Users lift this printer, and its power supply is then open to fingers from below. Design what shuts in the terminals. Ten a year.

Datum: middle of the supply's underside, x toward the terminals. The supply is 115 wide. Its body ends at x = 90.5; a 2 mm base plate runs on to 107.5 and carries, against the body, a terminal strip 15 x 88 whose top is 24 up. Nine terminals at 9.5 pitch, 16 up: live, neutral and earth at y = 38, 28.5 and 19, then 12 V from 9.5 to -38.

A mains cable, 6 mm thick, comes from +y through an M12 gland, whose locknut is 18 across flats and 5 thick. Two 3.8 mm leads leave toward -y. Threaded M3 points face +x at x = 104, y = ±63, 30.5 up. Mains and 12 V must be kept apart.

This is a box with one open end, slid over the strip along x. It is 114.6 wide, 36 high and closed at x = 132, which leaves 22 mm inside, beyond the base plate, for wires to bend. Walls are 2 mm. The underside is cut away only where the supply's own base plate closes it.

A wall at y = 14.25, between earth and the first 12 V terminal, parts the two voltages.

The gland sits 11.2 mm from the closed end's outer face. That is the 2 mm wall, half the locknut and 0.2 of play, so the end wall keeps the nut from turning. The 12 V leads leave by two 4.6 mm holes on the other side.

Two columns outside the box take long M3 screws from the closed end, where a key can reach.

It is printed in PETG, standing on its closed end. The gland's hole has a roof with 45 degree flanks and needs no support.

The model, in build123d:

```python
"""Terminal cover."""

import math
from functools import cache
from build123d import *

M3_HOLE = 3.4
SUPPLY = (215, 115, 50)
SUPPLY_BASE, SUPPLY_APRON, SUPPLY_STRIP, SUPPLY_PITCH, SUPPLY_MOUTH = 2, 17, (15, 88, 24), 9.5, 16  # its terminal strip stands on an apron of the base
COVER_X, COVER_H, COVER_SCREW_Z, MAINS_WALL = 132, 36, 30.5, 2
FEEDER_D, FEEDER_X = 3.8, (119.5, 126)  # the 12 V leads, and where they leave the cover
GLAND_D = 12
GLAND_NUT = (18, 5)
GLAND_IN = MAINS_WALL + GLAND_NUT[0] / 2 + 0.2  # so near the end wall that this holds the locknut
CRADLE_LEG = 12
CRADLE_X = 98
CRADLE_Y = SUPPLY[1] / 2 + 5.5
DOWN = (Align.CENTER, Align.CENTER, Align.MAX)
CUT = Mode.SUBTRACT


def polar(r, angle):
    return r * math.cos(math.radians(angle)), r * math.sin(math.radians(angle))


def outline(points, radius=0):
    """A polygon that faces +z, with rounded corners."""
    area = sum(a[0] * b[1] - b[0] * a[1] for a, b in zip(points, [*points[1:], points[0]]))
    with BuildSketch() as shape:
        Polygon(*(points if area > 0 else points[::-1]), align=None)
        if radius:
            fillet(shape.vertices(), radius)
    return shape.sketch


def hole_roof(d, depth):
    """45 degree flanks toward +y, from z = 0 down, so that a lying hole prints without support."""
    x, y = polar(d / 2, 45)
    flat = d / 2 * math.tan(math.radians(22.5))
    with BuildPart() as roof:
        extrude(outline([(0, 0), (x, y), (flat, d / 2 + 0.05), (-flat, d / 2 + 0.05), (-x, y)]), amount=-depth)
    return roof.part


def gland_hole():
    """A lying hole for an M12 gland, from z = 0 down; +y is up on the printer."""
    with BuildPart() as hole:
        Cylinder(GLAND_D / 2 + 0.1, MAINS_WALL, align=DOWN)
        add(hole_roof(GLAND_D + 0.2, MAINS_WALL))
    return hole.part


ACROSS = Rot(90, 0, 0)  # turns y up and z toward -y
COVER_GLAND = Pos(COVER_X - GLAND_IN, SUPPLY[1] / 2 - 0.2, SUPPLY_MOUTH) * Rot(-90, 0, 0) * Rot(0, 0, 90)


@cache
def make_terminal_cover():
    """About the supply. It slides over the terminal strip and shuts it in, with a wall between mains and 12 V."""
    face, half, parting = SUPPLY[0] / 2 - SUPPLY_APRON + 0.1, SUPPLY[1] / 2 - 0.2, 1.5 * SUPPLY_PITCH
    with BuildPart() as cover:
        with BuildSketch(Plane.YZ.offset(face)):
            Rectangle(2 * half, COVER_H, align=(Align.CENTER, Align.MIN))
        extrude(amount=COVER_X - face)
        with BuildSketch(Plane.YZ.offset(CRADLE_X + CRADLE_LEG / 2)), Locations((0, COVER_SCREW_Z)):
            SlotCenterToCenter(2 * CRADLE_Y, 10)
            with GridLocations(2 * CRADLE_Y, 0, 2, 1):
                Circle(M3_HOLE / 2, mode=CUT)
        extrude(amount=COVER_X - CRADLE_X - CRADLE_LEG / 2)
        with BuildSketch(Plane.YZ.offset(face)):
            with Locations((0, COVER_H / 2)):
                Rectangle(2 * (half - MAINS_WALL), COVER_H - 2 * MAINS_WALL)
            with Locations((parting, COVER_H / 2)):
                Rectangle(MAINS_WALL, COVER_H, mode=CUT)
        extrude(amount=COVER_X - MAINS_WALL - face, mode=CUT)
        with Locations((face, 0, 0)):  # room for the apron and the strip
            Box(SUPPLY_APRON + 0.1, SUPPLY[1], SUPPLY_BASE + 0.1, align=(Align.MIN, Align.CENTER, Align.MIN), mode=CUT)
            Box(SUPPLY_STRIP[0] + 0.3, SUPPLY_STRIP[1], SUPPLY_STRIP[2] + 0.3, align=(Align.MIN, Align.CENTER, Align.MIN), mode=CUT)
        with Locations(COVER_GLAND):
            add(gland_hole(), mode=CUT)
        with Locations(*[Pos(x, -half, SUPPLY_MOUTH) * ACROSS for x in FEEDER_X]):
            Hole(FEEDER_D / 2 + 0.4, MAINS_WALL)
    return cover.part


result = make_terminal_cover()
```
